This base carries a 5.5 kg robotic mower and keeps battery and boards dry under a hose (IPX5), 30,000 a year; a snatched lift by the loop at the tail, x = -280, puts 110 N through four shell screws at (-269, ±56) and (92, ±86), z = 122.5. Measured from the ground under the drive axle's middle, x forward, it takes two axle housings with 47 mm spigots on faces at y = ±108, z = 95, their 36 mm gearmotors reaching in to y = ±24; a caster socket under z = 105 at x = -243; a battery of 68 × 94 × 21 mm ahead of the axle; and a lid at z = 130 with a 3 mm seal cord. A cutting deck hangs outside the dry room from hinge blocks at (-208, ±58), z = 134; its motor housing, 59 mm across at x = -100, rises to z = 143, and an 8 mm height shaft turns at x = -155. Leads pass the floor in rubber grommets, 16 mm in the hole and 21 mm over the lip, at (65, -61) and (-88, -82.3), and a sealed service socket sits in it at (-31, 52).

The base must be stiff, watertight and cheap, so it is one moulding in glass-filled polypropylene with 3 mm walls. The floor follows its contents: z = 105 over the caster, 71.5 under the gearmotors and 78 under the battery.

A well in the tail, with its ceiling at z = 150, lets the deck and its motor work outside the dry room, with 7 mm to spare over the motor. The height shaft runs in a tube that stands up to z = 163, above the lid. The lid can then seal on the tube's still outside, and the shaft needs no rotating seal.

The tub draws straight, with 1.5° of draft. Only the two axle pods open sideways, and one slide on each side forms the pod's hollow and the spigot's seat. The seal's groove, 3.9 mm wide and 5 mm deep, runs outside the wall, with 14 screw bosses beyond it. The lifting load is taken on ledges beside the tub. It would be about 28 N a shell screw if the four shared it evenly, but the loop lies behind the rear pair. Snatched up level, these two take it all: 110 × 372 / 361 = 113 N, or 57 N each. Over the 6 mm from screw to rim, that bends a ledge 3 mm thick and 19 mm wide to about 12 MPa. The weakest place lies further in, where the floor of the seal's groove, 2.5 mm thick, meets the tub's wall 12 mm from the screw. If no more than the same 19 mm of it helps, it sees 57 × 12 / (19 × 2.5² / 6) = 35 MPa, about half the strength of glass-filled polypropylene.

One grommet shapes the foot beside it, which carries the shell's nose. The lip of the one at (65, -61) needs 10.5 mm round the hole's middle. With the foot's rear inner corner at (62, -72), its wall would stand only 10.0 mm away, and the lip could not lie flat and seal. The corner therefore stands at (62, -74), which puts the wall 11.7 mm away, 1.2 mm clear of the lip. The left foot mirrors it.

CAD program (build123d, mm):

```python
"""Chassis."""

import math
from build123d import *

DRAFT = 1
RIB_DRAFT = 0.6
LEAD_IN = 0.5
WALL = 3  # chassis, lid and deck
THIN_WALL = 2.4  # small mouldings
COVE, THIN_COVE, ROOT = WALL / 2, THIN_WALL / 2, 0.6  # radii: inside corners of walls, and roots of ribs and bosses
PILOT = {2.9: 2.3, 3.5: 2.8, 4.2: 3.3}  # for thread-forming screws
CLEAR = {2.9: 3.2, 3: 3.4, 3.5: 3.9, 4.2: 4.6}
BOSS = {2.9: 6.5, 3.5: 7.5, 4.2: 9}
SHELL_MOUNTS = ((-269, 56), (92, 86))
RIM_Z, PARTING_Z = 130, 122.5
TUB = ((-268, 34, 20), (-232, 95, 25), (44, 95, 30), (88, 70, 30), (131, 58, 20))  # x, y, radius at the rim
TUB_DRAFT = 1.5
TAIL_FLOOR, TROUGH_FLOOR, NOSE_FLOOR = 105, 71.5, 78
TUB_FLOOR = ((-290, TAIL_FLOOR, 0), (-47, TAIL_FLOOR, 1), (-45, TROUGH_FLOOR, 6), (17, TROUGH_FLOOR, 6), (24, NOSE_FLOOR, 3), (150, NOSE_FLOOR, 0))  # x, z, radius
TUNNEL = ((-203, 38.5, 5), (-226, 38.5, 2), (-226, 78.5, 2), (-192, 78.5, 3), (-182, 70, 5), (-55, 70, 5))  # the well in which the deck's arms and motor rise
HINGE_CEILING, TUNNEL_CEILING, ARM_STOP = 134, 150, 149.5
GROOVE_WIDTH, GROOVE_FLOOR, CHANNEL, CORD = 4, 125, 6, 3
LID_HIGH = 158
LID_SCREWS = ((-277, 20), (-200, 104), (-125, 104), (-48, 104), (41, 103), (104, 75), (140, 44))
FIN = ((62, 94, 3), (118, 98, 3), (133, 74, 3), (112, 56, 0), (62, 74, 0))  # x, y, radius; the last corner keeps the wall 1.2 clear of the charge grommet's lip
FIN_Z, FIN_WALL, FIN_INSIDE = 72, 2.3, 5  # the last: the radius of its hollow's corners, before the wall comes off
RATING_PAD = (25, 59, -51, 51, 1)
GROMMET_HOLE = 16
CHARGE_GROMMET, CUTTER_GROMMET = (65, -61), (-88, -82.3)
USB_AT, USB_BODY, USB_MOUTH, USB_CAP = (-31, 52), (8, 15, 16), (5.5, 13), (14, 34)
FLOOR_MARK, NOSE_FEET_Y = (-25, 18), 33
UNDER_BOSS_Z = 72
REAR_COVER_SCREW = (104, 25)
CONTACT_Y = 12
CONTACT_SCREW_X = 114
AXLE_Z = 95
POD_X, POD_BOTTOM, POD_BACK, POD_FACE = 33, 62, 89, 108
POD_SCREW = (24, 22)
SPIGOT_D = 47
SPIGOT_STEP = 96
GEARBOX_D = 36
SHAFT_D = 8
CASTER_X = -243
SOCKET_D = 40
SOCKET_FLANGE = (22, 66)
SOCKET_SCREW = (4, 26)
DOME_TOP, DOME_ROOF = 136, 2
CUT_HIGH = 60
CUT_LOW = 20
HINGE_X = -208
ARM_Y = 58
ARM_LENGTH = 144
ARM_EYE_WIDTH = 8
ARM_TILT = math.degrees(math.asin((CUT_HIGH - CUT_LOW) / 2 / ARM_LENGTH))
DECK_PIN_X = HINGE_X + ARM_LENGTH * math.cos(math.radians(ARM_TILT))
HINGE_SCREW = (-9, 11.5)
HINGE_PEG_X = 1
HINGE_PEG_D = 4
KNOB_X = -155
CAM_TUBE_D = 14
CAM_TUBE_BOTTOM = 141
CAM_TUBE_TOP = 163
TUBE_RING_Z = 155.6
BATTERY = (27, 95, -47, 47, 9)
TRAY_FOOT_Z = 104
TRAY_SCREWS = ((-29, 67), (33, 62), (89, 53))
BOARD = 1.6
NOSE_AT = (115, 0, 96)
NOSE_HOLES = ((0, 31),)
LIFT_AT = (CASTER_X + 12, 0, DOME_TOP + DOME_ROOF + 1.5 + BOARD)
LIFT_HOLES = ((5, 14),)


def slope(degrees):
    return math.tan(math.radians(degrees))


def both(half):
    """A list of (x, y, ...) followed by its mirror image in y, so that it runs all round."""
    return [*half, *((p[0], -p[1], *p[2:]) for p in reversed(half) if p[1])]


def sides(*spots):
    return [(p[0], s * p[1], *p[2:]) for p in spots for s in (-1, 1)]


def polar(r, degrees, x=0, y=0):
    return x + r * math.cos(math.radians(degrees)), y + r * math.sin(math.radians(degrees))


def oblong(x0, x1, y0, y1, r=0):
    return [(x0, y0, r), (x1, y0, r), (x1, y1, r), (x0, y1, r)]


def outline(corners, z=0, inset=0):
    """The closed wire through corners (x, y, radius), moved inward by inset."""
    points = [Vector(c[0], c[1], z) for c in corners]
    way = math.copysign(1, sum(a.cross(b).Z for a, b in zip(points, points[1:] + points[:1])))
    turns = []
    for k, (p, corner) in enumerate(zip(points, corners)):
        a, b = (p - points[k - 1]).normalized(), (points[(k + 1) % len(points)] - p).normalized()
        p = p + Vector(-a.Y - b.Y, a.X + b.X) * (way * inset / (1 + a.dot(b)))
        r = corner[2] if len(corner) > 2 else 0
        r = r and max(r - inset * math.copysign(1, way * a.cross(b).Z), 0.3)
        half = math.acos(a.dot(b)) / 2
        turns.append((p - a * (r * math.tan(half)), p + (b - a).normalized() * (r / math.cos(half) - r), p + b * (r * math.tan(half)), r))
    edges = []
    for turn, following in zip(turns, turns[1:] + turns[:1]):
        if turn[3]:
            edges.append(Edge.make_three_point_arc(*turn[:3]))
        edges.append(Edge.make_line(turn[2], following[0]))
    return Wire(edges)


def slab(corners, z0, z1, inset=0, draft=DRAFT, on=Plane.XY):
    """A drafted extrusion that narrows from z0 to z1."""
    return Solid.make_loft([on * outline(corners, z0, inset), on * outline(corners, z1, inset + abs(z1 - z0) * slope(draft))], ruled=True)


def post(x, y, z0, z1, d, draft=DRAFT, on=Plane.XY):
    """A round boss or core pin, d across at z0, that narrows toward z1."""
    base = Plane(on.from_local_coords((x, y, z0)), z_dir=on.z_dir * (z1 - z0))
    high = abs(z1 - z0)
    return Solid.make_cone(d / 2, d / 2 - high * slope(draft), high, base) if draft else Solid.make_cylinder(d / 2, high, base)


def hole(x, y, z0, z1, d, on=Plane.XY):
    return post(x, y, z0, z1, d, 0, on)


def pilot(x, y, z0, z1, screw):
    """The drafted hole for a thread-forming screw that enters at z0."""
    return post(x, y, z0, z1, PILOT[screw] + 0.15, RIB_DRAFT)


def turned(points):
    """A half section (r, z), revolved about z."""
    with BuildPart() as body:
        with BuildSketch(Plane.XZ):
            Polygon(*points, align=None)
        revolve(axis=Axis.Z)
    return body.part


def bore(d, z0, z1, lead_ins=(LEAD_IN, LEAD_IN)):
    """A through hole along z, chamfered at z0 and at z1."""
    r, (a, b) = d / 2, lead_ins
    return turned([(0, z0), *[(r + a, z0)] * bool(a), (r, z0 + a), (r, z1 - b), *[(r + b, z1)] * bool(b), (0, z1)])


def centred(x, y, size, r):
    return oblong(x - size[0] / 2, x + size[0] / 2, y - size[1] / 2, y + size[1] / 2, r)


def block(x0, x1, y0, y1, z0, z1):
    return Solid.make_box(abs(x1 - x0), abs(y1 - y0), abs(z1 - z0), Plane((min(x0, x1), min(y0, y1), min(z0, z1))))


SIDE_VIEW = Plane((0, 0, 0), (1, 0, 0), (0, -1, 0))  # sketched in x, z


def profile(corners, y0, y1, inset=0):
    """A side view (x, z, radius), extruded from y0 to y1."""
    return slab(corners, -y0, -y1, inset, 0, SIDE_VIEW)


def pair(shape):
    return [shape, shape.mirror(Plane.XZ)]


def one(shape):
    return shape.solids()[0] if len(shape.solids()) == 1 else shape


def sharp_edges(body, inside=True):
    """The edges in which two faces meet in a sharp inside corner, or else in an outside one."""
    met, sharp = {}, ShapeList()
    for face in body.faces():
        for edge in face.edges():
            normal = face.normal_at(edge @ 0.5) if edge.length > 1e-3 else Vector()
            turn = normal.cross(met.setdefault(edge, normal)).dot(edge % 0.5) if normal.length else 0
            if turn * (-1 if inside else 1) > 0.3:
                sharp.append(edge)
    return sharp


def at_height(edges, *heights):
    return [edge for edge in edges if any(all(abs((edge @ t).Z - z) < 0.1 for t in (0, 0.5, 1)) for z in heights)]


def spots_on(origin, holes):
    return [(origin[0] + x, origin[1] + y) for x, y in sides(*holes)]


def tunnel(wall):
    ceiling = [(-240, 90), (-40, 90), (-40, TUNNEL_CEILING), (-174, TUNNEL_CEILING), (-194, HINGE_CEILING), (-240, HINGE_CEILING)]
    well = slab(both(TUNNEL), TAIL_FLOOR - 5, 165, -wall) & profile(ceiling, -100, 100, -wall)
    return [well, post(CASTER_X, 0, TAIL_FLOOR - 5, DOME_TOP + wall * DOME_ROOF / WALL, 20 + 2 * wall, DRAFT)]


def tub(wall):
    return slab(both(TUB), RIM_Z + bool(wall), 60, wall, TUB_DRAFT) & profile([*TUB_FLOOR, (150, 150), (-290, 150)], -110, 110, wall)


def pod_screws():
    return [(sx * POD_SCREW[0], sz * POD_SCREW[1]) for sx in (-1, 1) for sz in (-1, 1)]


def pod_pocket():
    """What the slide forms in the right axle pod: its hollow, the housing's seat and the screw holes."""
    pocket = slab(oblong(WALL - POD_X, POD_X - WALL, POD_BOTTOM + WALL, PARTING_Z + 4, 3), POD_FACE + 1, POD_BACK + 3.5, 0, DRAFT, SIDE_VIEW)
    pocket = pocket.cut(slab(both(TUB), RIM_Z, POD_BOTTOM, 0, TUB_DRAFT), post(0, AXLE_Z, POD_BACK, POD_FACE, SPIGOT_D + 6.2, on=SIDE_VIEW))
    pocket = one(pocket.cut(*(post(x, AXLE_Z + z, POD_BACK, POD_FACE, BOSS[3.5], on=SIDE_VIEW) for x, z in pod_screws())))
    pocket = pocket.fillet(ROOT, sharp_edges(pocket, False).filter_by_position(Axis.Y, -SPIGOT_STEP, 0)) - block(-40, 40, -120, 0, PARTING_Z, 140)
    bores = [post(0, AXLE_Z, POD_FACE + 1, SPIGOT_STEP, SPIGOT_D + 0.5, on=SIDE_VIEW), post(0, AXLE_Z, SPIGOT_STEP + 1, POD_BACK - 3, GEARBOX_D + 4.5, on=SIDE_VIEW)]
    return [pocket, *bores, *(hole(x, AXLE_Z + z, POD_FACE + 1, SPIGOT_STEP, PILOT[3.5], SIDE_VIEW) for x, z in pod_screws())]


def fin_hollow():
    hollow = one(slab([(x, y, FIN_INSIDE) for x, y, _ in FIN], FIN_Z - 1, PARTING_Z, FIN_WALL, RIB_DRAFT) - tub(0))
    return hollow.fillet(THIN_COVE, sharp_edges(hollow, False).filter_by_position(Axis.Z, NOSE_FLOOR + 1, RIM_Z))


def hinge_screws():
    return sides(*((HINGE_X + HINGE_SCREW[0], ARM_Y + s * HINGE_SCREW[1]) for s in (-1, 1)))


def hinge_pegs():
    return sides(*((HINGE_X + HINGE_PEG_X, ARM_Y + s * HINGE_SCREW[1]) for s in (-1, 1)))


def socket_screws():
    return spots_on((CASTER_X, 0), [SOCKET_SCREW])


def floor_z(x):
    """The inside of the chassis's floor, under the board tray."""
    return (TROUGH_FLOOR if x < 0 else NOSE_FLOOR) + WALL


def make_ring(inside, outside, high, z=0):
    return turned([(inside / 2, z), (outside / 2, z), (outside / 2, z + high), (inside / 2, z + high)])


floor, ledge = NOSE_FLOOR + WALL, PARTING_Z + WALL
under_bosses = [(*spot, 3.5) for spot in sides(REAR_COVER_SCREW)] + [(*spot, 2.9) for spot in sides((CONTACT_SCREW_X, CONTACT_Y))]
room, (well, dome) = one(tub(WALL)), map(one, tunnel(0))
room = room.fillet(COVE, sharp_edges(room, False).filter_by_position(Axis.Z, 0, PARTING_Z))
well = well.fillet(THIN_COVE, sharp_edges(well, False).filter_by_position(Axis.Z, RIM_Z, LID_HIGH))
dome = dome.fillet(THIN_COVE, dome.edges().group_by(Axis.Z)[-1])
with BuildPart() as chassis:
    add(tub(0))
    add(slab(both(TUB), PARTING_Z, RIM_Z, -CHANNEL))
    # axle pods, and the ribbed feet that carry the shell's nose
    pod = slab(oblong(-POD_X, POD_X, POD_BACK - 0.5, POD_FACE + 5, 4), PARTING_Z, POD_BOTTOM, 0, RIB_DRAFT)
    add(pair(pod.fillet(3, pod.edges().group_by(Axis.Z)[0]) - block(-40, 40, POD_FACE, 120, 50, 130)))
    add(pair(slab(FIN, PARTING_Z, FIN_Z, 0, RIB_DRAFT)))
    add(pair(slab(FIN, PARTING_Z, ledge)))
    add([slab(oblong(TUB[-1][0] - 2, TUB[-1][0] + CHANNEL - 0.5, y - 1.2, y + 1.2), PARTING_Z, NOSE_FLOOR + 8, 0, RIB_DRAFT) for s in (-1, 1) for _, y in sides((0, NOSE_FEET_Y + 4 * s))])
    flanks = sharp_edges(chassis.part).filter_by_position(Axis.Z, NOSE_FLOOR + 1, PARTING_Z + 1).filter_by_position(Axis.Y, -SPIGOT_STEP, SPIGOT_STEP)
    fillet([edge for edge in flanks if edge.length > 2 * CHANNEL], THIN_COVE)
    add(pair(fin_hollow()), mode=Mode.SUBTRACT)
    x, y = SHELL_MOUNTS[0]
    add(pair(slab([(*polar(8, 150 + a, x, y), r) for a, r in ((-45, 5), (45, 5))] + [(*polar(13, 150 + a, x, y), 0) for a in (135, 225)], PARTING_Z, ledge, -1)))
    for z in (RIM_Z, PARTING_Z - 5):
        add([post(x, y, PARTING_Z, z, BOSS[3.5]) for x, y in sides(*LID_SCREWS)])
    add(slab(oblong(*RATING_PAD), NOSE_FLOOR + 1, NOSE_FLOOR - 1, 0, 5))
    rim = centred(CASTER_X, 0, SOCKET_FLANGE, 7)  # it places the caster's socket
    add((slab(rim, TAIL_FLOOR + 1, TAIL_FLOOR - 2, -4, 25) - slab(rim, TAIL_FLOOR - 3, TAIL_FLOOR + 2, -0.3)) - post(CASTER_X, 0, TAIL_FLOOR - 3, TAIL_FLOOR + 2, SOCKET_D + 0.6))
    add(room, mode=Mode.SUBTRACT)
    add([body - block(-300, 0, -100, 100, 80, TAIL_FLOOR + 1) for body in tunnel(WALL)])
    fillet(at_height(sharp_edges(chassis.part), TAIL_FLOOR + WALL, HINGE_CEILING + WALL), COVE)
    add([well, dome], mode=Mode.SUBTRACT)
    add(slab(both(TUB), GROOVE_FLOOR, RIM_Z + 1, -GROOVE_WIDTH, -DRAFT) - slab(both(TUB), GROOVE_FLOOR - 1, RIM_Z + 2, -0.1), mode=Mode.SUBTRACT)
    add([solid for shape in pod_pocket() for solid in pair(shape)], mode=Mode.SUBTRACT)
    # bosses, the cam shaft's bearing, the battery's pocket and the service socket's sleeve
    r, shoulder = CAM_TUBE_D / 2, CAM_TUBE_D / 2 + 0.7 * CORD
    tube = [(r - 0.15, CAM_TUBE_BOTTOM), (r, TUNNEL_CEILING + 1), (shoulder, TUNNEL_CEILING + 1), (shoulder - 0.05, TUBE_RING_Z), (r, TUBE_RING_Z), (r - 0.1, CAM_TUBE_TOP - 1.5), (r - 0.65, CAM_TUBE_TOP)]
    add(Pos(KNOB_X, 0) * turned([(0, CAM_TUBE_BOTTOM), *tube, (0, CAM_TUBE_TOP)]))
    add([post(x, y, TUNNEL_CEILING + 1, ARM_STOP, ARM_EYE_WIDTH, 10) for x, y in sides((DECK_PIN_X, ARM_Y))])  # the deck's upper stop
    add([Pos(x, y, HINGE_CEILING) * turned([(0, 1), (HINGE_PEG_D / 2, 1), (HINGE_PEG_D / 2 - 0.05, -THIN_WALL), (HINGE_PEG_D / 2 - 0.8, -THIN_WALL - 2), (0, -THIN_WALL - 2)]) for x, y in hinge_pegs()])
    add([post(x, y, HINGE_CEILING + 1, HINGE_CEILING + 10, BOSS[3.5]) for x, y in hinge_screws()])
    add([post(x, y, TAIL_FLOOR + 1, TAIL_FLOOR + 13, BOSS[3.5]) for x, y in socket_screws()])
    add([post(x, y, TAIL_FLOOR + 1, LIFT_AT[2] - BOARD, BOSS[2.9] + 0.4, RIB_DRAFT) for x, y in spots_on(LIFT_AT, LIFT_HOLES)])
    add([post(x, y, floor - 1, NOSE_AT[2], BOSS[2.9]) for x, y in spots_on(NOSE_AT, NOSE_HOLES)])
    add([post(x, y, floor_z(x) - 1, TRAY_FOOT_Z, BOSS[3.5] + 0.6) for x, y in sides(*TRAY_SCREWS)])
    add([post(x, y, NOSE_FLOOR + 1, z, BOSS[d]) for x, y, d in under_bosses for z in (UNDER_BOSS_Z, floor + 4)])
    add([slab(centred(x, 0, (2.2, 70), 0), floor - 1, floor + 11) for x in (BATTERY[0] - 1.4, BATTERY[1] + 1.4)])
    add(pair(slab(oblong(45, 77, BATTERY[3] + 0.2, BATTERY[3] + 2.4), floor - 1, floor + 13)))
    add(slab(centred(*USB_AT, USB_BODY[:2], 0.5), TROUGH_FLOOR + 2, TROUGH_FLOOR + 13, -2.6))
    fillet(at_height(sharp_edges(chassis.part), floor, TAIL_FLOOR + WALL), ROOT)
    add(post(*CUTTER_GROMMET, TAIL_FLOOR + WALL, TAIL_FLOOR + 2 * WALL, GROMMET_HOLE + 1.3, -DRAFT), mode=Mode.SUBTRACT)  # a flat seat for the grommet's barb
    add(slab(centred(*USB_AT, USB_CAP, 6.9), TROUGH_FLOOR - 1, TROUGH_FLOOR + 1, -5, 45), mode=Mode.SUBTRACT)
    add([slab(centred(*USB_AT, USB_BODY[:2], 0), TROUGH_FLOOR + WALL, 90, -0.1, -RIB_DRAFT), slab(centred(*USB_AT, USB_MOUTH, 0.5), 65, 80, 0, 0)], mode=Mode.SUBTRACT)
    add(Pos(KNOB_X, 0) * bore(SHAFT_D + 0.25, CAM_TUBE_BOTTOM, CAM_TUBE_TOP, (0, LEAD_IN)), mode=Mode.SUBTRACT)
    add(Pos(*FLOOR_MARK) * make_ring(4.6, 6.6, 1.4, TROUGH_FLOOR - 1), mode=Mode.SUBTRACT)
    add([hole(*CHARGE_GROMMET, 75, 85, GROMMET_HOLE), hole(*CUTTER_GROMMET, 100, 110, GROMMET_HOLE)], mode=Mode.SUBTRACT)
    add([hole(x, y, 110, RIM_Z + 1, PILOT[3.5]) for x, y in sides(*LID_SCREWS)], mode=Mode.SUBTRACT)
    add([hole(x, y, PARTING_Z - 1, ledge + 1, CLEAR[4.2]) for x, y in sides(*SHELL_MOUNTS)], mode=Mode.SUBTRACT)
    add([hole(x, y, HINGE_CEILING - 1, HINGE_CEILING + 8, PILOT[3.5]) for x, y in hinge_screws()], mode=Mode.SUBTRACT)
    add([hole(x, y, TAIL_FLOOR - 1, TAIL_FLOOR + 11, PILOT[3.5]) for x, y in socket_screws()], mode=Mode.SUBTRACT)
    add([pilot(x, y, LIFT_AT[2], LIFT_AT[2] - 22, 2.9) for x, y in spots_on(LIFT_AT, LIFT_HOLES)], mode=Mode.SUBTRACT)
    add([pilot(x, y, NOSE_AT[2] + 1, floor, 2.9) for x, y in spots_on(NOSE_AT, NOSE_HOLES)], mode=Mode.SUBTRACT)
    add([pilot(x, y, TRAY_FOOT_Z + 1, floor_z(x), 3.5) for x, y in sides(*TRAY_SCREWS)], mode=Mode.SUBTRACT)
    add([hole(x, y, UNDER_BOSS_Z - 1, floor + 2.2, PILOT[d]) for x, y, d in under_bosses], mode=Mode.SUBTRACT)

result = chassis.part
```
